In each pole of a 1600 A, 480 V breaker, a conductor passes through the insulating base. In front it is the fixed main contact; behind, it carries the sprung fingers that plug onto the bus.

Datum: the base's front face, y rearward; z from the middle of the plug-on fingers.

- Epoxy is cast round the conductor from y = 0 to 57.
- The plug-on fingers suit a bar 10 mm thick and 100 mm high. They bear from y = 57, and their 10 mm shoulder bolt crosses at y = 96, z = 0. The bus begins at y = 130.
- Two moving blades wipe onto both sides in front, from z = −18 to 50, and end at y = −28 to −33 when closed. They must overlap by at least 6 mm.
- A sprung arcing contact pivots on an M10 thread at y = −14, z = 20.

Fault current 65 kA. 720 a year.

Current and the finger clusters settle the section: ETP copper, 10 × 100 mm, which carries 1600 A at 1.6 A/mm². The outline is milled from plate, because the front end is not a plain bar.

The stud runs from y = −40 to 108. In front it narrows to a nose from z = −20 to 50, which covers the blades' height. Closed blades overlap it by 7 to 12 mm, bevel included. Both sides of the nose are bevelled 3 mm long and 1 mm deep, so that the blades ride on without catching the edge.

The M10 thread for the arcing contact goes right through. Beside it some 67 mm of height remains, giving 1600/(67 × 10) = 2.4 A/mm² over a short length. This is the section with the highest current density.

At the rear, an 11 mm hole clears the shoulder bolt, and 22 mm stay free to the bus. Silver plating keeps both contact faces low in resistance.

The part in OpenSCAD (millimetres):

```openscad
// Feeder upper stud. The brief's datum lies at y = 500 (the base's front face), z = 80 (the middle of the plug-on fingers).

$fn = 96;
eps = 0.01;

M10 = 10;
bar = 10;
BAR_H = 100;
UPPER_STUD = 80;
BASE_Y = 500;
STUD_END = 608;
STUD_NOSE = 460;
NOSE_Z = [60, UPPER_STUD + BAR_H / 2];
NOSE_BEVEL = [3, 1];  // along, across
CONTACT_PIN = [486, 100];
FINGER_SCREW_Y = 596;

// Bevels both sides of a bar's front end.
module lead_in(thickness, y, bevel, z0, z1, beyond = 0) {
    slope = bevel[1] / bevel[0];
    for (side = [0, 1])
        mirror([side, 0, 0])
            translate([0, 0, z0 - beyond])
                linear_extrude(z1 - z0 + 2 * beyond)
                    polygon([
                        [thickness / 2 + eps, y - eps],
                        [thickness / 2 + eps, y + bevel[0] + eps / slope],
                        [thickness / 2 - bevel[1] - eps * slope, y - eps]
                    ]);
}

module upper_stud_blank() {
    low = NOSE_Z[0];
    high = NOSE_Z[1];
    foot = UPPER_STUD - BAR_H / 2;
    inner_r = 9;

    rotate([90, 0, 90])
        linear_extrude(bar, center = true)
            difference() {
                offset(r = -inner_r) offset(delta = inner_r)
                    polygon([
                        [STUD_NOSE, high],
                        [STUD_NOSE, low],
                        [BASE_Y - 5, low - 10],
                        [BASE_Y - 5, foot],
                        [STUD_END, foot],
                        [STUD_END, high]
                    ]);
                translate(CONTACT_PIN) circle(d = M10);
                translate([FINGER_SCREW_Y, UPPER_STUD]) circle(d = 11);
            }
}

difference() {
    upper_stud_blank();
    lead_in(bar, STUD_NOSE, NOSE_BEVEL, NOSE_Z[0], NOSE_Z[1], 5);
}
```
